An adjusting screw with a 13.4 mm round head must be kept from turning once it is set, by a part that one M4 screw tightens to 2.5 Nm from the front. From the adjuster's axis, the M4 thread lies 14 mm to the side; both sit in a pocket 12 mm wide with round ends and 5 mm deep, whose floor has a 90 degree conical mouth round the M4 thread, 11.5 mm across. The adjuster's head is 6 mm long, has its own round seat, 13.5 mm across and 8 mm deep from the face, and may stand 3 mm proud or 2 mm sunk, nothing else may stand above the face, and each table takes two, or 1,200 a year.

The M4 screw pulls downward, but the head has to be pressed sideways. The pocket's conical mouth can turn one into the other. The clamp has a matching cone underneath, set 0.5 mm further from the adjuster than the thread. Drawn down, it rides on the far flank and slides toward the head.

The body is 3.5 mm thick and starts 1 mm below the face, with 0.5 mm left under it to draw down. Its toe is hollowed to the head's 13.4 mm diameter, so it bears on an arc and not on a line. The screw hole is 5 mm, so the clamp can move sideways.

At 2.5 Nm the screw pulls with about 3 kN, some 165 MPa under its head, so I use aluminium 7075-T6. After friction I expect about 1.2 kN on the adjuster, still to be tested. It is milled, with its round end following the pocket, and a 4 mm deep counterbore sinks the screw's head.

The part in CadQuery (millimetres):

```python
"""Clamp. Origin on the axis of the stop screw, which is the adjuster, with z = 0 at the clamp's top, 1 mm below the face. Its cone lies off centre: drawn down, it wedges the toe against the stop screw's head."""

import cadquery as cq

CLAMP_W, CLAMP_PLAY, CLAMP_ARM, CLAMP_TOE, CLAMP_SUNK, CLAMP_HEAD_D, CLAMP_HEAD_DEPTH = 12, 0.2, 14, 5, 1, 8, 4
CLAMP_DEPTH, CLAMP_HOLE_D, CONE_D, CONE_H, CLAMP_DRAW = 5, 5, 11.5, 2.5, 0.5  # the clamp's cone, and how far it can slide down it
CLAMP_T = CLAMP_DEPTH - CLAMP_SUNK - CLAMP_DRAW
STOP_HEAD_D = 13.4


def clamp_outline():
    r = CLAMP_W / 2 - CLAMP_PLAY
    return (
        cq.Workplane("XY")
        .moveTo(CLAMP_TOE, -r)
        .lineTo(CLAMP_ARM, -r)
        .threePointArc((CLAMP_ARM + r, 0), (CLAMP_ARM, r))
        .lineTo(CLAMP_TOE, r)
        .close()
    )


cone = cq.Solid.makeCone(
    CONE_D / 2,
    CONE_D / 2 - CONE_H,
    CONE_H,
    pnt=cq.Vector(CLAMP_ARM + CLAMP_DRAW, 0, -CLAMP_T),
    dir=cq.Vector(0, 0, -1),
)

clamp = (
    cq.Workplane("XY")
    .rect(3 * CLAMP_ARM, CLAMP_W)
    .extrude(-CLAMP_T)
    .union(cq.Workplane(obj=cone))
    .intersect(clamp_outline().extrude(-(CLAMP_T + CONE_H)))
    .pushPoints([(0, 0)])
    .hole(STOP_HEAD_D)
    .pushPoints([(CLAMP_ARM, 0)])
    .cboreHole(CLAMP_HOLE_D, CLAMP_HEAD_D, CLAMP_HEAD_DEPTH)
)

result = clamp
```
